The bracket links a robot thumb to its palm; 200 a year.

Datum: the upright swing axis is z, x runs out along the thumb's arm. The bracket rocks on a 3.98 mm shaft between bush faces at z = 64.45 and 77.95. A 3 mm thick rod eye at z = 68.5 swings it through an upright 2.5 mm pin at x 5.9, y -6.8.

Three pins lie along y and are held by the bracket: the thumb's 3 mm pivot at x 24, z 72; a 2.5 mm link pin at x 29.3, z 68.3; and the 2.5 mm pin of the bending rod, whose 3 mm eye is at y = 0, at x 35, z 67.3. The thumb leaves 14.2 mm between its bushes. Either rod may bring 387 N.

Swing is 85°, clockwise from above. At 0°, a fixed post spans x = 6.8 to 8.5 and ends at y = 3.8; it must stop the bracket 2° past both ends. A 1.95 mm cable follows the arm.

Two rods and four pins meet in a few centimetres, so the bracket is one milled piece of 7075, hard anodised where things rub.

The neck round the shaft is 7 mm wide and 13.4 mm high, which leaves 0.1 mm between the bushes. The swing rod can turn it with 387 N × 9 mm = 3.5 N m, and the neck then has about 32 MPa outward of the shaft. Beside the shaft, where the 4 mm bore and the rod's slot thin it, the rod bends it only with the heel on the post: its lever is then 6.4 mm, which makes 2.5 N m and about 30 MPa. Outward the arm widens to 14 mm to fill the space between the thumb's bushes.

The lower 8 mm carry the lever for the swing rod, slotted 3.2 mm for its eye, and a small heel on the other side. The neck's flank lands on the fixed post at one end of the swing, the heel at the other. A second 3.2 mm slot at the end takes the bending rod.

Each cross pin slips through the near side and is pressed into the last 4 mm. A ledge along the top holds the cable, with an M1.6 thread for its clip.

The part in FreeCAD (millimetres):

```python
"""Thumb bracket."""

import math
import FreeCAD as App
import Part
from FreeCAD import Vector

END_PLAY = 0.1
PITCHES = {1.6: 0.35, 2: 0.4, 2.5: 0.45, 3: 0.5}
PIN_D = 2.5  # the link pin and both rods' pins
PIN_SLIP, PIN_PRESS, PIN_GRIP = 0.02, 0.01, 4  # the near end is this much over, the far end this much under, for this length at most
EYE_W = 3  # both rods' eyes
SLOT_W = EYE_W + 2 * END_PLAY
FORK_W = 8
OVERRUN = 2  # every axis meets a metal stop this many degrees past each end of its range
SWIVEL_SHAFT_D = 4
SWIVEL_RANGE = 85
SWIVEL_CRANK_R, SWIVEL_CRANK_ANGLE, SWIVEL_Z = 9, -49, 68.5
SWIVEL_STOP_X, HEEL_R, HEEL_LEVER = (6.8, 8.5, 9.8), 1.5, 6  # the fixed post: its inner face, the end of its tip, its root
BRACKET_W, NECK_W, NECK_L, NECK_TOP, BRACKET_TOP = 14, 7, 9.5, 77.9, 80.5
BRACKET_BOTTOM = SWIVEL_Z - FORK_W / 2
CABLE_LEDGE_Z = 75
CLIP_SCREW = (15, 78.7)
THUMB_PIVOT = (24, 72)
THUMB_LEAN = 25
THUMB_CRANK_R, THUMB_CRANK_ANGLE = 12, 2
THUMB_COUPLING_R = 6.5
THUMB_ANCHOR_ANGLE = -10
THUMB_PIVOT_D = 3


def polar(radius, angle):
    return radius * complex(math.cos(math.radians(angle)), math.sin(math.radians(angle)))


def heading(point):
    return math.degrees(math.atan2(point.imag, point.real))


def pair(point):
    return point.real, point.imag


SWIVEL_CRANK = polar(SWIVEL_CRANK_R, SWIVEL_CRANK_ANGLE)
HEEL = complex(SWIVEL_STOP_X[0] - HEEL_R, HEEL_LEVER) * polar(1, SWIVEL_RANGE + OVERRUN)
THUMB_CRANK = polar(THUMB_CRANK_R, THUMB_CRANK_ANGLE)
THUMB_ANCHOR = polar(THUMB_COUPLING_R, THUMB_ANCHOR_ANGLE)
BRACKET_CRANK, BRACKET_ANCHOR = (complex(*THUMB_PIVOT) + p * polar(1, -THUMB_LEAN) for p in (THUMB_CRANK, THUMB_ANCHOR))


def oblong(u0, u1, v0, v1, radius=0):
    r = radius
    return belt((u0 + r, v0 + r, r), (u1 - r, v0 + r, r), (u1 - r, v1 - r, r), (u0 + r, v1 - r, r))


def belt(*wheels):
    """Tangents and arcs anticlockwise round circles (u, v, radius); a negative radius is a hollow."""
    following_wheels = wheels[1:] + wheels[:1]
    runs = []
    for (u0, v0, r0), (u1, v1, r1) in zip(wheels, following_wheels):
        span = complex(u1 - u0, v1 - v0)
        way = heading(span) - math.degrees(math.asin((r1 - r0) / abs(span)))
        runs.append((complex(u0, v0) + polar(r0, way - 90), complex(u1, v1) + polar(r1, way - 90), way))
    edges = []
    for (start, end, way), following, (u, v, r) in zip(runs, runs[1:] + runs[:1], following_wheels):
        edges.append(Part.LineSegment(Vector(*pair(start), 0), Vector(*pair(end), 0)).toShape())
        if abs(following[0] - end) > 1e-6:
            turn = (following[2] - way) % 360
            if r < 0:
                turn -= 360
            middle = complex(u, v) + polar(r, way - 90 + turn / 2)
            edges.append(Part.Arc(*[Vector(*pair(p), 0) for p in (end, middle, following[0])]).toShape())
    return Part.Face(Part.Wire(edges))


def along_y(face, y0, y1):
    """Extrudes a face drawn in x, z."""
    upright = face.rotated(Vector(0, 0, 0), Vector(1, 0, 0), 90)
    return upright.translated(Vector(0, y0, 0)).extrude(Vector(0, y1 - y0, 0))


def along_z(face, z0, z1):
    return face.translated(Vector(0, 0, z0)).extrude(Vector(0, 0, z1 - z0))


Y = Vector(0, 1, 0)
Z = Vector(0, 0, 1)


def hole(at, way, d, depth, mouth=0.0, point=False):
    """A bore from a face, with a 45 degree mouth and a drill's point if wanted."""
    rim = [(d / 2 + mouth, 0), (d / 2, mouth)] if mouth else [(d / 2, 0)]
    corners = [(0, 0), *rim, (d / 2, depth), (0, depth + 0.3 * d * point), (0, 0)]
    section = Part.Face(Part.makePolygon([Vector(u, 0, v) for u, v in corners]))
    bore = section.revolve(Vector(0, 0, 0), Z, 360)
    return bore.transformed(App.Placement(Vector(*at), App.Rotation(Z, way)).toMatrix())


def pin_seat(at, way, d, width):
    """The seat of a pivot pin, from the face at which it goes in."""
    return [hole(at, way, d - PIN_PRESS, width), hole(at, way, d + PIN_SLIP, width - PIN_GRIP)]


def tapped(at, way, size, depth):
    """A blind metric thread with its deeper core hole."""
    pitch = PITCHES[size]
    return [hole(at, way, size - pitch, depth + 3 * pitch, point=True), hole(at, way, size, depth)]


BLADE_SLOT_X, SWIVEL_SLOT_Y = BRACKET_CRANK.real - 3, 0.4 - NECK_W / 2


def make_thumb_bracket():
    neck, half, end = NECK_W / 2, BRACKET_W / 2, BRACKET_CRANK.real + 4
    far_side = ((end, half, 0), (NECK_L + 5, half - 2, 2), (NECK_L - 1, neck + 3.3, -3.3), (0, 0, neck))
    body = along_z(belt((NECK_L - 2.5, -neck - 3.3, -3.3), (NECK_L + 3.5, 2 - half, 2), (end, -half, 0), *far_side), BRACKET_BOTTOM, BRACKET_TOP)
    swivel_crank = along_z(belt((0, 0, neck), (-1.5, -8.5, -5), (*pair(SWIVEL_CRANK), 2.4), (NECK_L + 4.5, -half - 5, -5), (NECK_L + 6, -half, 0)),
                           BRACKET_BOTTOM, BRACKET_BOTTOM + FORK_W)
    heel = along_z(belt((0, 0, neck), (4, neck, 0), (2, neck + 3.3, -3.3), (*pair(HEEL), HEEL_R)), BRACKET_BOTTOM, BRACKET_BOTTOM + FORK_W)
    bracket = body.fuse(swivel_crank).removeSplitter().fuse(heel).removeSplitter()

    side = belt((-10, BRACKET_BOTTOM, 0), (*pair(BRACKET_CRANK), BRACKET_CRANK.imag - BRACKET_BOTTOM), (THUMB_PIVOT[0] - 8.5, BRACKET_TOP - 6, 6),
                (NECK_L, BRACKET_TOP, 0), (NECK_L, NECK_TOP, 0), (-10, NECK_TOP, 0))
    bracket = bracket.common(along_y(side, -10, 10)).removeSplitter()

    cuts = [
        along_z(oblong(0, end, neck, 10), CABLE_LEDGE_Z, BRACKET_TOP),  # ledge for the thumb lead
        along_y(oblong(-8, SWIVEL_CRANK.real + 4.2, SWIVEL_Z - SLOT_W / 2, SWIVEL_Z + SLOT_W / 2, 1.3), -10, SWIVEL_SLOT_Y),
        along_z(oblong(BLADE_SLOT_X, end, -SLOT_W / 2, SLOT_W / 2), BRACKET_BOTTOM, BRACKET_TOP),
        hole((0, 0, NECK_TOP), -Z, SWIVEL_SHAFT_D, 20, mouth=0.2),
        hole((*pair(SWIVEL_CRANK), 0), Z, PIN_D, 100),
    ]
    for (x, z), d in ((THUMB_PIVOT, THUMB_PIVOT_D), (pair(BRACKET_ANCHOR), PIN_D), (pair(BRACKET_CRANK), PIN_D)):
        cuts += pin_seat((x, half, z), -Y, d, BRACKET_W)
    cuts += tapped((CLIP_SCREW[0], neck, CLIP_SCREW[1]), -Y, 1.6, 4)
    for tool in cuts:
        bracket = bracket.cut(tool)
    return bracket.removeSplitter()


result = make_thumb_bracket()
Part.show(result)
```
